The free end of a wrench's chain needs something for a finger to pull, both to draw the chain tight round a pipe and to unhook it afterwards.

- It attaches to the last link: two plates lying together, 4 mm thick in all, with a free 6.4 mm hole. The hole's centre is 6.25 mm from the link's round end.
- It goes on after the chain is complete, and must not come off in use.
- It must swing freely on the link and admit a fingertip, so at least 15 mm inside.
- Pull: about 50 N by finger.
- Hands will be oily, and the tool is stored damp.
- 20,000 a year are needed.

A closed ring can't be threaded through a finished link, and a welded one would need heat beside hardened plates. I use a split ring: 1.9 close turns of 1.5 mm spring wire, which are sprung apart, wound through the hole and close again behind the plates.

Two turns side by side take up about 3 mm, so they move freely in the 6.4 mm hole. The mean radius is 10 mm, which leaves 18.5 mm inside for a fingertip and easily passes round the link's end. The turns lie only 0.02 mm apart, so there is little for the link to work into.

It is coiled from wire and cut, tumbled to take the burrs off the ends, then nickel plated against damp and baked, since plating can embrittle spring steel. Whether it stays closed at 50 N is to be tested.

The model, in CadQuery:

```python
"""Ring."""

import math

import cadquery as cq

RING_R, RING_WIRE = 10, 1.5
RING_TURNS, RING_PITCH = 1.9, RING_WIRE + 0.02  # a close-wound split ring, its second turn

height = RING_PITCH * RING_TURNS
coil = cq.Wire.makeHelix(RING_PITCH, height, RING_R, center=cq.Vector(0, 0, -height / 2))

# the wire's section stands square to the start of the coil
start = cq.Plane(
    origin=(RING_R, 0, -height / 2),
    xDir=(1, 0, 0),
    normal=(0, 2 * math.pi * RING_R, RING_PITCH),
)

result = cq.Workplane(start).circle(RING_WIRE / 2).sweep(coil, isFrenet=True)
```
